This part is the flexible, externally toothed member of a 60:1 strain wave gear and carries its output torque. Positions are forward from the output flange's face.

- Output flange: 11 mm spigot, six M4 screws on a 17 mm circle with a clamping ring under their heads, and two hardened 3 mm pins on an 18 mm circle, midway between screws.
- Fixed ring: 122 internal teeth, tips at 37.64 mm and roots at 38.35, full height from 15.9 to 22.2 mm. The part enters it round, from behind.
- Wave bearing: 35.98 mm outside when round, from 17.4 to 23.4 mm, slid in by hand. It springs the part 0.3 mm out and in at 20.4 mm, twice per input turn, at 3,500 r/min on average.
- The input hub reaches back to 12.9 mm. Screw heads need 6 mm behind it.
- Torque: 7.8 N·m rated, 54 momentary.
- Our finest hob is module 0.3.
- Grease; 10,000 a year.

The part has to be soft in bending and stiff in twist, which a thin cup is. The ratio gives 120 teeth, and module 0.3 puts them inside the ring with tips at 37.6 mm. The bore is 36 mm.

The rim is 0.33 mm thick under the teeth, so the stroke bends it to about 94 MPa before notch effects. The wall is 0.24. The floor thickens to 0.4 at the boss, which keeps shear near 160 MPa at 54 N·m. The boss is 4.3 mm thick, and each pin bears on it with 54/0.018 = 3,000 N.

The rim opens as a cone, so the flanks fall away by 0.4 degrees from a crown 4 mm behind the rim. The roots are rounded by 0.1.

I forge a thick cup in 42CrMo4, and harden and temper it to 38 HRC while it is still thick, since quenching would warp a 0.24 mm wall. Then I finish both bores in one chucking, and turn the wall thin and hob the teeth on an arbor that fills them.

The model, in FreeCAD:

```python
"""Flexspline. The rim's face is at z = 0 and the output flange's face at z = -23.1; forward is +z."""

from math import acos, cos, pi, radians, sin, sqrt, tan
import FreeCAD as App
import Part
from FreeCAD import Vector

MODULE = 0.3
CUP_TEETH = 120
PRESSURE_ANGLE = 14.5  # of the hob; with the shift the flanks lean 20 degrees
SHIFT = 2.35
THINNING = 0.05  # off the cup's teeth at their crown; the ring's teeth are thicker by as much
CROWN_BACK = 4  # from the rim
LEAD_RELIEF = 0.4  # degrees on each flank
CUP_TIP_D = 37.6
CUP_ROOT_D = MODULE * (CUP_TEETH + 2 * SHIFT - 2.5)
ROOT_FILLET = 0.1  # left by the hob's rounded tips
RING_T = 6
CUP_BORE = 36
CUP_WALL = 0.24
CUP_DEPTH = 18.8  # rim to the flat inside of the diaphragm
CUP_CORNER_R = 0.8  # inside
RIM_EDGE = 0.1
RIM_D = CUP_ROOT_D - 0.04  # behind the teeth, where the hob runs out
TOOTH_L = 7
TOOTH_RAMP = 0.7
RIM_TAPER = 2  # the rim thins to the wall over this length
DIAPHRAGM_ROOT_T = 0.4
BOSS_FILLET = 0.6
BOSS_D = 23
BOSS_BORE = 11  # H7, on the output's spigot
BOSS_BOLT_CIRCLE = 17
BOSS_BOLTS = 6
BOSS_HOLE_D = 4.3  # ISO 273 fine, for the host's M4 screws and clamping ring
DOWEL_D = 3  # H7, for the host's two hardened ISO 8734 pins, which clock the cup and hold the momentary torque
DOWEL_CIRCLE = 18
SEAT_TO_BOSS = 17.5
EDGE = 0.3  # lead-in on bores and spigots
FINE_EDGE = 0.2
CUP_AT = -0.4
BOSS_AT = -RING_T - SEAT_TO_BOSS
CUP_L = CUP_AT - BOSS_AT

ORIGIN = Vector(0, 0, 0)
AXIS = Vector(0, 0, 1)


def polar(radius, angle):
    return radius * cos(angle), radius * sin(angle)


def cup_half_tooth(radius):
    """Half the thickness of a flexspline tooth at its crown and that radius, along the arc."""
    alpha = radians(PRESSURE_ANGLE)
    pitch_r = MODULE * CUP_TEETH / 2
    here = acos(pitch_r * cos(alpha) / radius)
    on_pitch = MODULE * (pi / 2 + 2 * SHIFT * tan(alpha)) - THINNING
    return radius * (on_pitch / (2 * pitch_r) + tan(alpha) - alpha - tan(here) + here)


def cup_gap(back):
    """One hobbed gap of the flexspline, on +x, so far behind the rim."""
    relief = abs(back - CROWN_BACK) * tan(radians(LEAD_RELIEF))
    radii = (CUP_ROOT_D / 2, (CUP_ROOT_D + CUP_TIP_D) / 4, CUP_TIP_D / 2 + 0.05)
    flank = [Vector(*polar(r, pi / CUP_TEETH - (cup_half_tooth(r) - relief) / r), -back) for r in radii]

    # The root fillet touches the gap's floor and the convex flank
    circle = Part.Circle(*flank)
    x = flank[0].x + ROOT_FILLET
    reach = circle.Radius + ROOT_FILLET
    y = circle.Center.y - sqrt(reach ** 2 - (x - circle.Center.x) ** 2)
    centre = Vector(x, y, -back)
    to_floor = Vector(-1, 0, 0)
    to_flank = (circle.Center - centre).normalize()
    to_middle = (to_floor + to_flank).normalize()

    upper = [centre + d * ROOT_FILLET for d in (to_floor, to_middle, to_flank)] + flank[1:]
    lower = [Vector(p.x, -p.y, p.z) for p in upper]
    return Part.Wire([
        Part.LineSegment(lower[0], upper[0]).toShape(),
        Part.Arc(upper[0], upper[1], upper[2]).toShape(),
        Part.Arc(upper[2], upper[3], upper[4]).toShape(),
        Part.LineSegment(upper[4], lower[4]).toShape(),
        Part.Arc(lower[4], lower[3], lower[2]).toShape(),
        Part.Arc(lower[2], lower[1], lower[0]).toShape(),
    ])


def rounded_polygon(corners):
    """Face in the XZ plane from corners given as (x, z, fillet radius)."""
    points = [Vector(x, 0, z) for x, z, _ in corners]
    runs = []
    for i, (_, _, radius) in enumerate(corners):
        point = points[i]
        if not radius:
            runs.append([point])
            continue
        u = (points[i - 1] - point).normalize()
        v = (points[(i + 1) % len(points)] - point).normalize()
        half = u.getAngle(v) / 2
        inward = (u + v).normalize()
        setback = radius / tan(half)
        middle = point + inward * (radius / sin(half) - radius)
        runs.append([point + u * setback, middle, point + v * setback])
    edges = []
    for i, run in enumerate(runs):
        if len(run) == 3:
            edges.append(Part.Arc(*run).toShape())
        edges.append(Part.LineSegment(run[-1], runs[(i + 1) % len(runs)][0]).toShape())
    return Part.Face(Part.Wire(edges))


def cup_section():
    """Half section of the flexspline before hobbing: rim, wall, diaphragm and boss, as (radius, z)."""
    bore, wall, tip, root = CUP_BORE / 2, CUP_BORE / 2 + CUP_WALL, CUP_TIP_D / 2, RIM_D / 2
    back, ramp_end = -CUP_DEPTH - CUP_WALL, -TOOTH_L - TOOTH_RAMP
    return rounded_polygon([
        (bore + RIM_EDGE, 0, 0),
        (bore, -EDGE, 0),
        (bore, -CUP_DEPTH, CUP_CORNER_R),
        (BOSS_BORE / 2 + FINE_EDGE, -CUP_DEPTH, 0),
        (BOSS_BORE / 2, -CUP_DEPTH - FINE_EDGE, 0),
        (BOSS_BORE / 2, EDGE - CUP_L, 0),
        (BOSS_BORE / 2 + EDGE, -CUP_L, 0),
        (BOSS_D / 2 - EDGE, -CUP_L, 0),
        (BOSS_D / 2, EDGE - CUP_L, 0),
        (BOSS_D / 2, -CUP_DEPTH - DIAPHRAGM_ROOT_T, BOSS_FILLET),
        ((BOSS_D / 2 + wall) / 2, back, 0),
        (wall, back, CUP_CORNER_R + CUP_WALL),
        (wall, ramp_end - RIM_TAPER, 0),
        (root, ramp_end, 0),
        (tip, -TOOTH_L, 0),
        (tip, -RIM_EDGE, 0),
        (tip - RIM_EDGE, 0, 0),
    ])


gap = Part.makeLoft([cup_gap(back) for back in (-EDGE, CROWN_BACK, TOOTH_L + TOOTH_RAMP)], True, True)

# The seam of the revolved faces lies in a gap, so that every tooth stays whole
section = cup_section().rotated(ORIGIN, AXIS, 180 / CUP_TEETH)
cup = section.revolve(ORIGIN, AXIS, 360)

holes = []
hole_l = CUP_L - CUP_DEPTH + 2
for i in range(BOSS_BOLTS):
    x, y = polar(BOSS_BOLT_CIRCLE / 2, 2 * pi * i / BOSS_BOLTS)
    holes.append(Part.makeCylinder(BOSS_HOLE_D / 2, hole_l, Vector(x, y, -CUP_L - 1)))
# Two dowel holes midway between the bolts, entered from the boss's face
for y in (DOWEL_CIRCLE / 2, -DOWEL_CIRCLE / 2):
    holes.append(Part.makeCylinder(DOWEL_D / 2, hole_l, Vector(0, y, -CUP_L - 1)))
cup = cup.cut(holes)
for y in (DOWEL_CIRCLE / 2, -DOWEL_CIRCLE / 2):
    cup = cup.cut(Part.makeCone(DOWEL_D / 2 + EDGE, DOWEL_D / 2, EDGE, Vector(0, y, -CUP_L)))

cup = cup.cut([gap.rotated(ORIGIN, AXIS, (i + 0.5) * 360 / CUP_TEETH) for i in range(CUP_TEETH)])

result = cup
Part.show(result)
```
